Operators change a spatter-worn protective window on a laser welding head, often with gloves on. This part carries the window in and out. Datum: the beam's axis.

- Slot in the head: 40 mm wide, 16 mm high, open to the front. It runs from 28 mm ahead of the axis to 20 mm behind it, with rear corners of 6 mm (left) and 14 mm (right) radius.
- The slot's roof is flat and must be sealed all round the window against fume.
- The head's front is 60 mm wide, with M3 threads at ±23.5 mm, at the slot's mid-height.
- Window: 30 mm across, 4 mm thick, held from above by an M32 x 1 ring 9.5 mm high.
- Beam: 22 mm clear.
- No tools for removal.
- 200 a year.

Height is scarce: window and ring take 13.5 mm of a 16 mm slot. I make the slider 15.8 mm high, with the window on a ledge 1.8 mm thick around a 24 mm opening. The ring ends 0.5 mm below the top face, clear of the roof.

A groove around the ring's thread holds an O-ring of 34 x 1.5 mm. It is 1.1 mm deep. The cord presses the slider onto the slot's floor, which leaves 0.2 mm above it, so the cord is squeezed from 1.5 to 1.3 mm, or 13%.

The tongue is 39.8 mm wide and follows the slot's unlike corners, so it goes home one way up only. In front is a grip 14 mm thick. Its face is 64 mm wide on a 54 mm neck, so a gloved finger hooks behind each end. Two thumb screws pass through it.

It is milled from 6061, which keeps groove and thread true to each other, and anodised blue so that it stands out as the part to pull.

CAD program (build123d, mm):

```python
"""Window drawer."""

from collections import namedtuple
from build123d import *

FRONT = (0, -1, 0)
UP = (0, 0, 1)
DOWN = (0, 0, -1)
SIDES = (-1, 1)
PITCH = {3: 0.5, 4: 0.7, 5: 0.8, 6: 1, 8: 1.25, 16: 2}
CLEARANCE = {3: 3.4, 4: 4.5, 5: 5.5, 6: 6.6, 8: 9}
COUNTERBORE = {4: 8, 5: 9.5, 6: 11, 8: 14}
LEAD_IN = 0.5
LARGEST_REAMER = 8
HEAD_D = 56
BEAM_D = 22
OPTIC_D = 30
OPTIC_THREAD = 32
OPTIC_PITCH = 1
CELL_SEAT = 8
FLAT_CELL = 6
SEAL_D = 35.5
SEAL_GROOVE = (2, 1.1)
SLOT_W, SLOT_H, SLOT_BACK, SLOT_CORNERS = 40, 16, 20, (6, 14)  # unlike corners let the drawer go home one way up only
GRIP_W, GRIP_NECK, GRIP_T, GRIP_LEDGE, GRIP_SCREW = 64, 54, 14, 3, 23.5  # a finger hooks behind each end of the drawer's face
Holes = namedtuple("Holes", "kind spots way d depth thru head sink pitch", defaults=(False, 0, 0, 0))


def tapped(spots, way, m, depth, thru=False, pitch=None):
    return Holes("tap", spots, way, m, depth, thru, pitch=pitch or PITCH[m])


def cleared(spots, way, m, depth, sink=0):
    return Holes("drill", spots, way, CLEARANCE[m], depth, True, COUNTERBORE[m] if sink else 0, sink)


def recessed(spots, way, d, depth, thru=False):  # with a flat floor
    return Holes("recess", spots, way, d, depth, thru)


def optic_cell(spot, depth):
    return [tapped([spot], UP, OPTIC_THREAD, depth, pitch=OPTIC_PITCH), recessed([spot], UP, OPTIC_D + 0.2, depth + CELL_SEAT)]


def mirrored(half):
    """A whole outline from its right half."""
    return [*half, *[(-a, b) for a, b in reversed(half)]]


SLIDER_H = SLOT_H - 0.2
WINDOW_DRAWER_HOLES = [cleared([(s * GRIP_SCREW, -HEAD_D / 2 - GRIP_T, -SLIDER_H / 2) for s in SIDES], FRONT, 3, GRIP_T + 3),
                       recessed([(0, 0, 0)], UP, BEAM_D + 2, SLIDER_H, True), *optic_cell((0, 0, 0), FLAT_CELL)]


def facing(spot, way):
    return Location(Plane(spot, z_dir=way))


def outline(points, plane=Plane.XY, radius=0):
    with BuildSketch(plane) as sketch:
        with BuildLine():
            Polyline(*points, close=True)
        make_face()
        if radius:
            fillet(sketch.vertices(), radius)
    return sketch.sketch


def turned(points, mode=Mode.ADD):
    """Revolves an outline of (diameter, z) about Z."""
    revolve(outline([(d / 2, z) for d, z in points], Plane.XZ), Axis.Z, mode=mode)


def hole_shape(h):
    wall = [(h.d, 0), (h.d, -h.depth)]
    if h.kind == "countersink":
        wall[:1] = [(h.head, 0), (h.d, (h.d - h.head) / 2)]
    elif h.kind == "fit" or h.kind == "ream" and not h.thru:
        wall[:1] = [(h.d + 2 * LEAD_IN, 0), (h.d, -LEAD_IN)]
    elif h.sink:
        wall[:1] = [(h.head, 0), (h.head, -h.sink), (h.d, -h.sink)]
    if h.kind == "tap" and not h.thru:  # the core hole runs three pitches deeper
        wall += [(h.d - h.pitch, -h.depth), (h.d - h.pitch, -h.depth - 3 * h.pitch)]
    if h.kind == "fit" and not h.thru and h.d <= LARGEST_REAMER:  # room under the reamer
        wall += [(h.d - 0.2, -h.depth), (h.d - 0.2, -h.depth - 1)]
    with BuildPart() as hole:
        turned([(0, 0), *wall, (0, wall[-1][1])])
    return hole.part


def drill(table):
    for h in table:
        shape = hole_shape(h)
        with Locations(*[facing(spot, h.way) for spot in h.spots]):
            add(shape, mode=Mode.SUBTRACT)


def window_drawer_outline():
    tongue, neck, face = SLOT_W / 2 - 0.1, GRIP_NECK / 2, -HEAD_D / 2
    ledge = face - GRIP_T + GRIP_LEDGE
    with BuildSketch() as sketch:
        Polygon(*mirrored([(GRIP_W / 2, face - GRIP_T), (GRIP_W / 2, ledge), (neck, ledge), (neck, face), (tongue, face), (tongue, SLOT_BACK - 0.2)]), align=None)
        for s, radius in zip(SIDES, SLOT_CORNERS):
            fillet(sketch.vertices().sort_by_distance((s * tongue, SLOT_BACK))[0], radius)
            fillet(sketch.vertices().sort_by_distance((s * neck, ledge))[0], 3.5)
        with Locations(*[(s * (tongue + 4), face + 3.5) for s in SIDES]):
            SlotCenterToCenter(10, 7, mode=Mode.SUBTRACT)  # corner reliefs
    return sketch.sketch


wide, deep = SEAL_GROOVE
with BuildPart() as drawer:
    extrude(window_drawer_outline(), SLIDER_H, dir=DOWN)
    turned([(SEAL_D - wide, 0), (SEAL_D - wide, -deep), (SEAL_D + wide, -deep), (SEAL_D + wide, 0)], Mode.SUBTRACT)
    drill(WINDOW_DRAWER_HOLES)

result = drawer.part
```
